- Job: keep a driven wheel on its shaft, and close the hub's face where people see it.
- Datum: wheel axis, on the floor of the hub's outer recess. The recess is 6 deep and 81 across at its floor.
- Shaft: 20 across, ending 1 below that floor, with an M6 thread in its end.
- Hub: eight M3 threads, 8 deep, evenly spaced on a 38 circle.
- Side load on the wheel: up to 340 N outward. A key carries the torque.
- Turns at up to 170 rpm, indoors, with floor dust.
- Comes off for tyre changes.
- Two wheels per robot, 100 robots a year.

The shaft stops 1 short of the hub's floor, so a flat disc drawn in by one M6 screw bears on the hub and not on the shaft. The M6 holds the wheel on; the M3 screws only hold the disc to the hub.

The disc is turned and parted from 6061 bar, 4 thick, and lies inside the 6 deep recess; only the M6 head stands out a little. The side load of 340 N shears it round that head with under 3 MPa.

At 50 across it gives the eight M3 heads a full seat inside the 1.5 chamfer on the rim. Those holes are 3.4 and the middle one 6.6, both plain clearance, since the hub centres the wheel and the cap needs no fit. The ring of holes is drilled in a jig after parting.

The model, in CadQuery:

```python
"""Hub cap."""

import cadquery as cq

CLEAR = {2: 2.4, 3: 3.4, 4: 4.5, 5: 5.5, 6: 6.6, 8: 9, 10: 11}
HUB_SCREW_PCD, HUB_SCREW_N = 38, 8

HUB_CAP_T = 4

result = (
    cq.Workplane("XY")
    .circle(25)
    .extrude(HUB_CAP_T)
    .faces(">Z")
    .edges()
    .chamfer(1.5)
    .faces(">Z")
    .workplane(origin=(0, 0, HUB_CAP_T))
    .hole(CLEAR[6])
    .polarArray(HUB_SCREW_PCD / 2, 180 / HUB_SCREW_N, 360, HUB_SCREW_N)
    .hole(CLEAR[3])
)
```
